A vacuum gate valve has a flat chamber around its sliding gate, made of two identical halves that meet at the chamber's mid-plane. Datum: the port axis, at the half's outer back face.

- Clear inside, both halves together: 144 x 28.6 mm. The floor plate and top flange that meet it have 3 mm corners.
- Length: from 73 mm below the axis to 212 mm above it.
- A port flange with a 120 mm spigot is welded into the back, on the axis.
- Two ribs, 8 mm wide, are welded across the back from 84 and 144 mm above the axis. The top flange holds the last 4 mm.
- Outside of the closed chamber: within 158 x 42 mm.
- Vacuum of 1e-9 mbar inside, one atmosphere outside; dishing between supports under 0.1 mm. Baked at 150 °C.
- 1,600 a year.

The half is a shallow channel, so one laser-cut blank of 304 with two folds makes it, and the only long seams lie on the narrow sides, away from the ports.

The longest panel without support is 56 mm, between the upper rib and the top flange. At 3 mm thick, with clamped edges, it sees 0.5 × 0.1 × (56/3)² = 17 MPa and dishes less than 0.01 mm. The sheet could be thinner for that, but it also has to take the port's weld.

The inside bend radius is 3 mm, one thickness, and matches the neighbours' corners. The legs end 17.3 mm from the back, at the mid-plane, so both halves are the same piece. The port hole is 120.2 mm, which gives the spigot 0.2 mm of play for fitting. Its edge stays 8.9 mm from the bends, so folding does not pull it out of round.

The model, in CadQuery:

```python
"""Body half. A channel on its back, the origin on the port's axis."""

import cadquery as cq

RUNNER = (12, 28, 8)
RUNNING_PLAY = 0.3
FIT_UP = 0.2  # play of pieces that are let in and welded
FLANGE_D = 152
SPIGOT_D = 120
PORT_Z = FLANGE_D / 2
BODY_W, BODY_Z, WALL, BEND_R = 150, 3, 3, 3
MOUTH_DEEP = 4
POCKET_W, POCKET_T = BODY_W - 2 * WALL, RUNNER[1] + 2 * RUNNING_PLAY
BODY_T = POCKET_T + 2 * WALL
BONNET_T = 10
BONNET_Z = 294
BODY_H = BONNET_Z - BONNET_T + MOUTH_DEEP - BODY_Z

pocket = (
    cq.Workplane("XY", origin=(0, BODY_Z - PORT_Z, WALL))
    .box(POCKET_W, BODY_H, POCKET_T / 2, centered=(True, False, False))
    .edges("|Y and <Z")
    .fillet(BEND_R)
)

half = (
    cq.Workplane("XY", origin=(0, BODY_Z - PORT_Z, 0))
    .box(BODY_W, BODY_H, BODY_T / 2, centered=(True, False, False))
    .edges("|Y and <Z")
    .fillet(BEND_R + WALL)
    .cut(pocket)
    .faces("<Z")
    .workplane(origin=(0, 0, 0))
    .hole(SPIGOT_D + FIT_UP)
)

result = half
```
